Design the eye of a small rhino-headed desktop robot. It is an ornament with no lamp or sensor, and should read as an eye from half a metre away although it has only one dark colour. It goes on a flat cheek with a wall 1.2 mm thick and a 6.2 mm hole through it, which has a 0.4 mm lead-in at the outside. Nothing behind the wall may be touched. The robot lives indoors and sometimes falls over, so the eye shouldn't stand far out. Each robot has two, which makes 40 a year.

With one colour, relief has to draw the eye. A 13.2 mm disc stands 2.2 mm off the cheek, and its outer edge is bevelled by about 1 mm so that a knock slides off. Inside its rim an 8.6 mm iris is sunk to 0.75 mm above the cheek. A bar 5.2 mm wide crosses it as the pupil, 1.05 mm high with a 2 mm hole, and the shadows round the bar give the look.

A 6 mm peg fits the 6.2 mm hole with 0.1 mm a side for glue. It is 1.2 mm long and ends flush with the inside of the wall. The disc is round, so the peg lets the pupil be turned to the wanted angle before the glue sets.

It is printed solid in charcoal PLA, standing on its peg with the face up. The disc's underside needs support, and those marks are hidden against the cheek.

The model, in build123d:

```python
"""Eye."""

from functools import cache
from build123d import *

WALL = 1.2
EYE_D, EYE_H, EYE_PEG_D, EYE_FLOOR, IRIS_D, PUPIL_H, PUPIL_HOLE_D = 13.2, 2.2, 6, 0.75, 8.6, 5.2, 2
ADD, CUT, KEEP = Mode.ADD, Mode.SUBTRACT, Mode.INTERSECT
HERE = Location()


def outline(points, plane=Plane.XY):
    with BuildSketch(plane) as sketch:
        with BuildLine():
            Polyline(*points, close=True)
        make_face()
    return sketch.sketch


def turned(at, points, mode=ADD):
    """A half section of (radius, z), revolved about the z of a frame."""
    revolve(outline(points, Plane(at * Plane.XZ.location)), Axis(at.position, Plane(at).z_dir), mode=mode)


@cache
def make_eye():
    r, peg, iris = EYE_D / 2, EYE_PEG_D / 2, IRIS_D / 2
    with BuildPart() as eye:
        turned(HERE, [(0, -WALL), (peg - 0.3, -WALL), (peg, 0.3 - WALL), (peg, 0), (r, 0), (r, EYE_H - 1), (r - 1.2, EYE_H), (iris + 0.4, EYE_H), (iris, EYE_H - 0.4), (iris, EYE_FLOOR), (0, EYE_FLOOR)])
        with BuildSketch(Plane.XY.offset(EYE_FLOOR)) as bar:  # the pupil, a bar across the iris
            Circle(iris)
            Rectangle(EYE_D, PUPIL_H, mode=KEEP)
            Circle(PUPIL_HOLE_D / 2, mode=CUT)
        extrude(bar.sketch, amount=EYE_H - 0.4 - EYE_FLOOR)
    return eye.part


result = make_eye()
```
